Please design the plate that joins the back of a robot's foot to its ankle, so that the foot can roll sideways. Measure from the floor, on the foot's centre line.

The ankle turns on a fixed plastic bush, 3.95 mm in diameter, at 22 mm. Below is the sole, 2 mm thick and 26 mm wide, with its top at 4.2 mm; its slot across the foot is 14.15 × 2.25 mm. Two braces come from the front at 10 mm to each side. Each has a tab 2 mm thick and 2.4 high, with its middle at 7 mm. The heel cap is held by 2 mm tapping screws, 5 mm to each side at 8.5 mm.

With the robot's whole weight, 7 N, on the back edge of one heel, this plate takes 7 × 51.5 / 36 = 10 N: that edge lies 15.5 mm behind it, and the foot's front bearing 36 mm ahead of it. 400 a year, for indoor floors.

The load lies in the plate's own plane, so 2 mm cast acrylic is enough, and a laser gives the outline and the slots in one go.

The pivot hole is reamed to 4 mm, for 0.05 mm of play on the bush. Under 10 N it sees 10 / (3.95 × 2) = 1.3 MPa. A round end of 9.7 mm radius leaves 7.7 mm of material round it.

Below, the plate widens from 19.4 to 26 mm, the width of the sole. That gives it a broad shoulder on the sole and leaves 1.9 mm outside each brace slot. A 14 mm tab goes through the sole and ends flush with its underside. The brace slots have 0.25 mm of play across the sheet, and two 2.2 mm holes pass the screws of the heel cap.

CAD program (CadQuery, mm):

```python
"""Rear upright."""

import cadquery as cq

T = 2  # cast acrylic sheet, within 0.16
PLAY = 0.25  # across a sheet in its slot
TAB_PLAY = 0.15
M2_CLEAR = 2.2
BUSH_HOLE = 4
ROUND_END = 9.7
ANKLE_Z = 22
SOLE_W = 26
SOLE_Z = 2.2
SOLE_TOP = SOLE_Z + T
SOLE_TAB, UPRIGHT_BASE = 14, 11
BRACE_X, BRACE_TOP, BRACE_TAB = 10, 8.2, 2.4
CAP_SCREW_X = 5
CAP_SCREW_Z = 8.5

upright_blank = (
    cq.Workplane("XY")
    .moveTo(SOLE_TAB / 2, SOLE_Z)
    .lineTo(SOLE_TAB / 2, SOLE_TOP)
    .lineTo(SOLE_W / 2, SOLE_TOP)
    .lineTo(SOLE_W / 2, UPRIGHT_BASE - 1)
    .lineTo(ROUND_END, UPRIGHT_BASE + 1)
    .lineTo(ROUND_END, ANKLE_Z)
    .threePointArc((0, ANKLE_Z + ROUND_END), (-ROUND_END, ANKLE_Z))
    .lineTo(-ROUND_END, UPRIGHT_BASE + 1)
    .lineTo(-SOLE_W / 2, UPRIGHT_BASE - 1)
    .lineTo(-SOLE_W / 2, SOLE_TOP)
    .lineTo(-SOLE_TAB / 2, SOLE_TOP)
    .lineTo(-SOLE_TAB / 2, SOLE_Z)
    .close()
    .extrude(T)
    .edges("|Z")
    .edges(cq.selectors.BoxSelector((-SOLE_W, UPRIGHT_BASE - 1.5, -1), (SOLE_W, UPRIGHT_BASE + 1.5, T + 1)))
    .fillet(1)
)

slots = (
    cq.Workplane("XY")
    .pushPoints([(side * BRACE_X, BRACE_TOP - BRACE_TAB / 2) for side in (1, -1)])
    .rect(T + PLAY, BRACE_TAB + TAB_PLAY)
    .extrude(T)
)

result = (
    upright_blank.cut(slots)
    .faces(">Z")
    .workplane(origin=(0, 0, 0))
    .pushPoints([(side * CAP_SCREW_X, CAP_SCREW_Z) for side in (1, -1)])
    .hole(M2_CLEAR)
    .faces(">Z")
    .workplane(origin=(0, 0, 0))
    .pushPoints([(0, ANKLE_Z)])
    .hole(BUSH_HOLE)
)
```
